Four AA cells lie in the base of a desk ornament, and this door keeps them in. The owner opens it by hand, without tools, at 2 to 15 N.

Datum: centre of the opening, at the outer face of the surrounding plate.
- Opening 61.4 x 66 mm with 5 mm corners, in a plate 1.5 thick. A ledge behind it, at z = 1.5, stops the door. The door must lie flush outside.
- The cells rest at z = 1.5 and weigh 92 g together.
- Behind the edge at y = +33 there are two pockets above the plate, 5.4 wide at x = ±5.5, from y = 30.2 to 35.
- At the other end a gap 14.4 wide runs from y = -30.2 to -36, with a fingernail notch at y = -35.8. Above it, 20 mm of height is free.
- 100,000 a year, for dry rooms.

The door is an ABS moulding, 61 x 65.6 x 1.5 mm, which leaves 0.2 of play all round. Two tabs hook 1.0 mm over the plate at one end. Their heels have 1.4 mm of room behind them, so the door can tilt and slide the tabs out.

At the other end stands a U-shaped latch, 14 wide, 12 high and 1.2 thick. Folding the spring into a U gives it two flexing legs in a small height. The free leg has a barb that laps 0.8 mm over the plate's edge, and a fingernail in the notch pushes it back. The legs are 1.8 mm apart at the foot, so the free one can clear the edge but meets the other before it is overbent. The release force should be about 4 N, to be tested. The legs splay slightly for draft, and the mould half that shapes the outer face reaches under barb and tabs past the door's edges.

The part in CadQuery (millimetres):

```python
"""Battery door."""

import cadquery as cq

PLAY = 0.2
PLATE_T = 1.5
DOOR_W, DOOR_L, DOOR_R = 61.4, 66, 5  # the door's recess
TAB_X, TAB_W, TAB_L, TAB_T = 5.5, 5, 2.4, 1.2
LATCH_W, LATCH_H, LATCH_T, LATCH_SPAN, LATCH_R = 14, 12, 1.2, 4.2, 1.8
LATCH_BARB = 1
LATCH_LAND = 0.5
LATCH_RAMP = 3.5
LATCH_ROOT = LATCH_T + PLAY - DOOR_L / 2
LATCH_TIP = LATCH_ROOT - LATCH_SPAN


def latch_arch(inset):
    """An arch whose legs splay for draft."""
    mid, leg, r = (LATCH_ROOT + LATCH_TIP) / 2, LATCH_SPAN / 2 - inset, LATCH_R - inset
    return (
        cq.Workplane("YZ")
        .moveTo(mid - leg, 0)
        .lineTo(mid + leg, 0)
        .lineTo(mid + leg, PLATE_T)
        .lineTo(mid + r, LATCH_H - LATCH_R)
        .threePointArc((mid, LATCH_H - LATCH_R + r), (mid - r, LATCH_H - LATCH_R))
        .lineTo(mid - leg, PLATE_T)
        .close()
        .extrude(LATCH_W / 2, both=True)
    )


door = (
    cq.Workplane("XY")
    .box(DOOR_W - 2 * PLAY, DOOR_L - 2 * PLAY, PLATE_T, centered=(True, True, False))
    .edges("|Z")
    .fillet(DOOR_R - PLAY)
)

# Two tabs hook over the plate; their heels stand clear of the pockets' inner ends, so that the tilted door slides out
tabs = (
    cq.Workplane("XY", origin=(0, DOOR_L / 2 - PLAY - TAB_T, PLATE_T))
    .pushPoints([(x, 0) for x in (-TAB_X, TAB_X)])
    .box(TAB_W, TAB_L, PLAY + TAB_T, centered=(True, False, False))
)
heel_gap = (
    cq.Workplane("XY", origin=(0, DOOR_L / 2 - PLAY, PLATE_T))
    .box(DOOR_W, TAB_L, PLAY, centered=(True, False, False))
)
door = door.union(tabs).cut(heel_gap)

# U-shaped latch: its free leg carries the barb, and stops against the other leg before it is overbent
barb = (
    cq.Workplane("YZ", origin=(0, LATCH_TIP, PLATE_T + PLAY))
    .polyline([(-LATCH_BARB, 0), (LATCH_T / 2, 0), (LATCH_T / 2, LATCH_RAMP), (-LATCH_BARB, LATCH_LAND)])
    .close()
    .extrude(LATCH_W / 2, both=True)
)
latch = latch_arch(0).cut(latch_arch(LATCH_T)).union(barb)

result = door.union(latch)
```
